Between two stator teeth 30° apart lie two coils of different phases, and this part must close the slot towards the rotor and keep the coils apart once they are wound. The slot's 105 mm long insulating liner has lips whose inner faces lie 51 mm from the motor's axis, measured along each tooth, with a 4 mm mouth between them; its back faces lie at 68.5 mm, and the coils begin at 51.6 mm and leave a lane of 3.4 mm between them. It goes in from one end, is dipped in resin with the winding, and then lives at up to 155 °C on a 200 V supply; 48,000 are needed a year.

Both jobs run the slot's full length, so one constant T-shaped profile does them, drawn in glass-filled PPS and cut to the liner's 105. PPS stands the class F heat, and the glass makes so thin a strip stiff enough to push in.

The two wings are 0.5 thick, because only 0.6 lies between the liner's lips and the wire. They lean 15° each way to lie flat on the lips, and lap each by 3, so no wire can find the mouth. The web is 0.8 thick in the 3.4 lane, which leaves about 1.3 a side for uneven turns. It stops 0.5 short of the corner where the liner's back faces meet, so the wings seat before the web touches bottom.

CAD program (CadQuery, mm):

```python
"""Slot wedge. Slid in after winding: its wings lap the liner's lips and shut the slot, and its web parts the two phases."""

import math
import cadquery as cq

SHEETS = 200
SHEET_T = 0.5
STACK_L = SHEETS * SHEET_T
TOOTH_ANGLE = 15
SHOE_AT = 50.5
YOKE_AT = 69
SLOT_MOUTH = 4
LINER_T, LINER_LIP, LINER_PROUD = 0.5, SLOT_MOUTH / 2, 2.5  # the liner stands out of both ends of the stator's stack by LINER_PROUD
WEDGE_T, WEDGE_LAP, WEDGE_WEB = 0.5, 3, 0.8


def polar(r, angle):
    return r * math.cos(math.radians(angle)), r * math.sin(math.radians(angle))


def slot_corner(along, across, side):
    """A point given along and across one of the two teeth beside the slot on the X axis."""
    x, y = polar(along, TOOTH_ANGLE)
    dx, dy = polar(across, TOOTH_ANGLE - 90)
    return x + dx, side * (y + dy)


LINER_L = STACK_L + 2 * LINER_PROUD

low, half = SHOE_AT + LINER_T, math.radians(TOOTH_ANGLE)
high, tip, end = low + WEDGE_T, low * math.tan(half) - LINER_LIP / math.cos(half) - WEDGE_LAP, (YOKE_AT - LINER_T) / math.cos(half) - 0.5
side = lambda way: [slot_corner(low, tip, way), slot_corner(high, tip, way), (high / math.cos(half) - WEDGE_WEB / 2 * math.tan(half), way * WEDGE_WEB / 2), (end, way * WEDGE_WEB / 2)]
wedge = (
    cq.Workplane("XY")
    .polyline([(low / math.cos(half), 0), *side(-1), *side(1)[::-1]])
    .close()
    .extrude(LINER_L)
)

result = wedge
```
